- Sits on top of a detector lift's moving column and rests it on the lead screw.
- Datum: the screw's axis and the column's top face; x sideways, y toward the column.
- Column: 20 mm thick, from y = 34 to 54, with M8 threads in its top at x = −13, 27 and 67, y = 44.
- Screw bearing: 36 mm body, 15 mm long, with four M4 screws on a 44 mm circle above.
- Motor: hangs below at x = −62, y = 0, with a 30 mm pilot and four M4 threads on a 46 mm circle. It needs 1 mm of shift each way for belt tension.
- Upward push from the screw: 850 N, 1700 N at peak. Driven onto the end stop, it pulls down with up to 1700 N.
- End stop: at the lowest position a fixed plate at y = 90 to 110 must meet the shelf's underside.
- A housing leaves x = −96 to 222 and y = −76 to 154.
- 200 a year.

Motor and column meet a flat underside and the bearing is screwed on a flat top, so this is a plate: 15 mm 6061, laser-cut and drilled in a jig. The thickness equals the bearing's body.

The screw pushes upward in front of the column, and the plate levers on the column's rear edge. At peak, 1700 N × 54 / 10 = 9.2 kN falls on three M8 screws, 3.1 kN each, which they carry. Bending is greatest at the screw holes, which leave 147 mm of the plate's 174 mm, and is near 14 MPa there.

The motor's pilot hole is 32.2 mm and its screw holes are 6.2 mm, which gives 1.1 mm of shift each way without a separate slide. Thick washers cover the large holes.

At the rear the plate runs on to y = 105. It overlaps the fixed plate by 15 mm there and so is the lift's lower stop itself. Driven onto it at peak, the shelf is pulled down at the screw and pushed up at y = 90, and levers on the column's front edge. With 850 N allowed for the weight on the column, (1700 × 90 + 850 × 56) / 10 = 20 kN falls on the M8 screws, 6.7 kN each, and the plate bends at 21 MPa. Both carry that.

The model, in build123d:

```python
"""Lift shelf. The origin is the C-arm's isocentre: the screw's axis lies at x = 43, y = 235, and the column's top face at z = 914."""

import math
from functools import cache
from typing import NamedTuple
from build123d import *

ISO_Z = 1067
FLOOR = Location()  # no shift
CENTRE = Pos(0, 0, ISO_Z)  # the isocentre, seen from the floor; it doesn't shift this model
SADDLE = ((-34, 164), (325, 345), (630, 814))
COLUMN = ((-28, 212), (269, 289), (430, 914))
DECK_T = 15
SCREW_AT = (43, 235)
LIFT_MOTOR_AT = (-19, 235)
MOTOR_WASHER = (4.3, 12, 1.6)


class Screws(NamedTuple):
    """A set of like fasteners. Each place is on the face under the head, with z pointing out; grip is what they pass before their thread."""
    name: str
    kind: str
    d: float
    length: float
    grip: float
    places: list
    frame: Location = FLOOR
    height: float = 0
    socket: float = 0
    stroke: float = 0


CLEARANCE = {3: 3.4, 4: 4.5, 5: 5.5, 6: 6.6, 8: 9, 10: 11, 12: 13.5, 16: 18.5, 20: 22}
PITCH = {3: 0.5, 4: 0.7, 5: 0.8, 6: 1, 8: 1.25, 10: 1.5, 12: 1.75, 16: 1.5, 18: 1, 20: 2.5}
CAP_HEAD = {3: (5.5, 2.5), 4: (7, 3), 5: (8.5, 4), 6: (10, 5), 8: (13, 6), 10: (16, 8), 12: (18, 10)}  # head, key


def polar(radius, angle, side=0):
    """The point at a radius and angle, shifted by side along the tangent."""
    c, s = math.cos(math.radians(angle)), math.sin(math.radians(angle))
    return radius * c - side * s, radius * s + side * c


def circle_of(place, pcd, count, start=0):
    return [place * Pos(*polar(pcd / 2, start + 360 * k / count)) for k in range(count)]


def middle(span):
    return (span[0] + span[1]) / 2


SHELF_Z = COLUMN[2][1] + DECK_T
SUPPORT_AT, LIFT_MOTOR_PLACE = Pos(*SCREW_AT, SHELF_Z), Pos(*LIFT_MOTOR_AT, COLUMN[2][1])
SUPPORT_SCREWS = Screws("Support bearing screw", "ISO4762", 4, 20, 10, circle_of(SUPPORT_AT * Pos(0, 0, 10), 44, 4, 45), CENTRE)
LIFT_MOTOR_SCREWS = Screws("Lift motor screw", "ISO4762", 4, 25, DECK_T + MOTOR_WASHER[2], circle_of(LIFT_MOTOR_PLACE * Pos(0, 0, DECK_T + MOTOR_WASHER[2]), 46, 4, 45), CENTRE)
SHELF_SCREWS = Screws("Shelf screw", "ISO4762", 8, 30, DECK_T, [Pos(x, middle(COLUMN[1]), SHELF_Z) for x in (30, 70, 110)], CENTRE)
CUT = Mode.SUBTRACT
STANDING = (Align.CENTER, Align.CENTER, Align.MIN)


def rod(d, start, end, places=(FLOOR,), mode=Mode.ADD):
    with Locations(*[p * Pos(0, 0, start) for p in places]):
        Cylinder(d / 2, end - start, align=STANDING, mode=mode)


def outline(corners):
    """A face inside corners (u, v) or (u, v, radius)."""
    points, ends, edges = [Vector(*c[:2]) for c in corners], [], []
    for k, corner in enumerate(corners):
        here, radius = points[k], corner[2] if len(corner) > 2 else 0
        back, on = (points[k - 1] - here).normalized(), (points[(k + 1) % len(points)] - here).normalized()
        half = math.radians(back.get_angle(on)) / 2
        ends.append((here + back * (radius / math.tan(half)), here + on * (radius / math.tan(half))))
        if radius:
            edges.append(Edge.make_three_point_arc(ends[k][0], here + (back + on).normalized() * (radius / math.sin(half) - radius), ends[k][1]))
    edges += [Edge.make_line(ends[k - 1][1], ends[k][0]) for k in range(len(ends)) if (ends[k - 1][1] - ends[k][0]).length > 1e-6]
    face = Face(Wire.combine(edges, tol=1e-5)[0])
    return face if face.normal_at().Z > 0 else -face


def panel(u, v, radius=0):
    return outline([(u[0], v[0], radius), (u[1], v[0], radius), (u[1], v[1], radius), (u[0], v[1], radius)])


def slab(plane, face, depth, mode=Mode.ADD, taper=0):
    extrude(plane * face, amount=depth, taper=taper, mode=mode)


@cache
def spun(*profile):
    """A solid of revolution about z through points (radius, z)."""
    with BuildPart() as part:
        revolve(Plane.XZ * outline(profile), Axis.Z)
    return part.part


def clearance(*sets, counterbore=0):
    for s in sets:
        r, head = CLEARANCE[s.d] / 2, 1.12 * s.d
        if s.kind == "ISO10642":
            mouth = ((0, counterbore), (head + counterbore, counterbore), (r, r - head))
        elif counterbore:
            mouth = ((0, counterbore), (CAP_HEAD[s.d][0] / 2 + 0.5, counterbore), (CAP_HEAD[s.d][0] / 2 + 0.5, 0), (r, 0))
        else:
            mouth = ((0, 0.5), (r, 0.5))
        with Locations(*s.places):
            add(spun(*mouth, (r, -s.grip - 0.5), (0, -s.grip - 0.5)), mode=CUT)


def thread_depth(s):
    return math.ceil(s.length - s.grip + 2 * PITCH[s.d])


def tapped(*sets, through=0):
    """Tapped holes, through a wall of the given thickness, or blind with the tap drill running on."""
    for s in sets:
        r, core, depth = s.d / 2, (s.d - PITCH[s.d]) / 2, through or thread_depth(s)
        pilot = depth + math.ceil(2 * PITCH[s.d])
        floor = ((0, -depth),) if through else ((core, -depth), (core, -pilot), (0, -pilot - 0.6 * core))
        with Locations(*[p * Pos(0, 0, -s.grip) for p in s.places]):
            add(spun((0, 0.3), (r, 0.3), (r, -depth), *floor), mode=CUT)


with BuildPart() as part:
    slab(Plane.XY.offset(COLUMN[2][1]), panel((-44, 130), (SCREW_AT[1] - 32, SADDLE[1][1] - 5), 10), DECK_T)
    rod(36.3, -DECK_T, 0, [SUPPORT_AT], CUT)
    rod(32.2, 0, DECK_T, [LIFT_MOTOR_PLACE], CUT)  # the motor shifts 1 mm each way to tension the belt
    rod(6.2, -LIFT_MOTOR_SCREWS.grip, 0, LIFT_MOTOR_SCREWS.places, CUT)
    clearance(SHELF_SCREWS)
    tapped(SUPPORT_SCREWS, through=DECK_T)

result = part.part
```
